A band saw's vise bed stands on two legs, 380 mm apart, whose undersides must sit 52 mm above a welded deck that is wet with cutting fluid; each leg needs a support on the deck, which makes 300 a year. From the middle of the leg, its flat foot measures 72 mm across and 270 mm along y; two M12 x 40 bolts come down through its 18 mm sole at y = ±85, and a 10 x 20 mm dowel at the centre sits half in the sole. A drip tray surrounds the support with an opening of 74 x 272 mm, and a heavy bar can load one leg with 5.8 kN.

What matters here is the height and flatness of two separate supports once the base around them has been welded. I saw each from S235 flat bar, 70 x 270 mm and 3 mm too high, weld it to the deck, and then mill its top to 52 mm on the finished base. Welding distortion is thus cut away. Pressure is no concern: 5,800 / (70 x 270) = 0.31 N/mm².

The block clears the tray's opening by 2 mm at its sides and 1 mm at its ends.

The bolts reach 40 − 18 = 22 mm into the pad. Their M12 holes are 32 mm deep and end 20 mm above the deck, so no fluid can leak through them into the base.

The central hole, 10 mm wide and 10.5 mm deep, takes half the dowel. With one dowel in each pad, the bed's position and angle are both fixed.

CAD program (OpenSCAD, mm):

```openscad
// Bed pad.

$fn = 96;

DECK_Z = 440;
TRAY_Z = 492;
BED_FRONT = -296;
BED_REAR = -26;
BED_W = BED_REAR - BED_FRONT;
BED_BOLT_YS = [-85, 85];
BED_PAD_W = 70;
BED_PAD_H = TRAY_Z - DECK_Z;
DOWEL_D = 10;
DOWEL_DEPTH = 10.5;
TAP_D = 12;
TAP_DEPTH = 32;
eps = 0.01;

// A blind hole, down from the top of the pad.
module drill(d, depth, at) {
    translate([at[0], at[1], BED_PAD_H - depth])
        cylinder(d = d, h = depth + eps);
}

difference() {
    translate([-BED_PAD_W / 2, -BED_W / 2, 0])
        cube([BED_PAD_W, BED_W, BED_PAD_H]);
    for (y = BED_BOLT_YS)
        drill(TAP_D, TAP_DEPTH, [0, y]);
    drill(DOWEL_D, DOWEL_DEPTH, [0, 0]);
}
```
